- Each drone has two hollow tail booms, split lengthways at half depth. This is the top of one; 600 a year.
- Datum: the boom's front end.
- Complete boom: 755 mm long, 25 mm wide; 30 mm deep at the front, tapering evenly to 20 mm at the rear.
- The lower half meets it edge to edge and is joined for good. All screws are in the lower half.
- Front 116 mm: slides into a wing socket, bore 25.4 × 30.4 mm with 4.2 mm corner radii.
- Rear 62 mm: bonded into the tail.
- In one of the two booms, a three-wire lead runs through the inside.
- Load: 40 N up or down at the tail, 600 mm behind the socket's mouth.
- Outdoor use and rough packing.

A tapering tube is costly to buy, but two bent channels make one. The web is a constant 25 mm wide, so both bends are straight and parallel. Only the legs' edges taper, from 15 mm high at the front to 10 mm at the rear, and the laser cuts that into the flat sheet.

At the socket's mouth the closed boom is 28.5 mm deep with 1.5 mm walls and rounded corners, a section modulus of about 1,130 mm³. The load gives 40 × 600 / 1,130 = 21 MPa. That is low even for 5052 softened by a weld, so the wall is left with strength for handling.

5052-H32 bends without cracking at the 2.5 mm inside radius, where 6061-T6 might not, and it welds well. The outside radius is then 4 mm, which matches the socket's corners. The socket leaves only 0.2 mm a side, so the weld must be ground flush where the boom goes into the socket and the tail. The channel has no holes, and the inside stays clear for the lead.

CAD program (build123d, mm):

```python
"""Boom upper half, drawn upside down: its web lies at z = 0 and its legs point up. y runs aft, with the boom's front end at y = 950."""

import math
from build123d import *

CLEAR = {2.5: 2.9, 3: 3.4, 4: 4.5, 5: 5.5, 6: 6.6, 8: 9, 10: 11}  # ISO 273
BOOM_Y = (950, 1705)
BOOM_W = 25
BOOM_H = (30, 20)
BOOM_T = 1.5
BOOM_R = 2.5


def seat(point, out):
    return Plane(point, z_dir=out).location


def outline(points, radius=0):
    with BuildSketch() as sketch:
        turn = sum(a[0] * b[1] - a[1] * b[0] for a, b in zip(points, [*points[1:], points[0]]))
        Polygon(*(points if turn > 0 else points[::-1]), align=None)
        if radius:
            fillet(sketch.vertices(), radius)
    return sketch.sketch


def window(u, v, radius=0):
    return outline([(u[0], v[0]), (u[1], v[0]), (u[1], v[1]), (u[0], v[1])], radius)


def pad(at, wide, high, radius=0):
    return window((at[0] - wide / 2, at[0] + wide / 2), (at[1] - high / 2, at[1] + high / 2), radius)


BOOM_TAPER = math.degrees(math.atan2((BOOM_H[0] - BOOM_H[1]) / 2, BOOM_Y[1] - BOOM_Y[0]))
TAIL_SOCKET = 1.8
TAIL_BOLT = seat((-BOOM_W / 2 - TAIL_SOCKET, 1649, 6.5), (-1, 0, 0))


def across(y):
    """Places a section drawn in x and z at station y."""
    return Plane.XZ.offset(-y).location


bolts = ()

with BuildPart() as piece:
    section = pad((0, BOOM_H[0]), BOOM_W, 2 * BOOM_H[0], BOOM_R + BOOM_T) - pad((0, BOOM_H[0]), BOOM_W - 2 * BOOM_T, 2 * (BOOM_H[0] - BOOM_T), BOOM_R)
    extrude(across(BOOM_Y[0]) * section, amount=BOOM_Y[1] - BOOM_Y[0], dir=(0, 1, 0))
    split(bisect_by=Plane(Pos(0, BOOM_Y[0], BOOM_H[0] / 2) * Rot(-BOOM_TAPER, 0, 0)), keep=Keep.BOTTOM)
    if bolts:
        with Locations(*((0, y, 0) for y in bolts)):
            Cylinder(CLEAR[4] / 2, 4 * BOOM_T, mode=Mode.SUBTRACT)
        with Locations(TAIL_BOLT):
            Cylinder(CLEAR[3] / 2, 3 * BOOM_W, mode=Mode.SUBTRACT)

result = piece.part
```
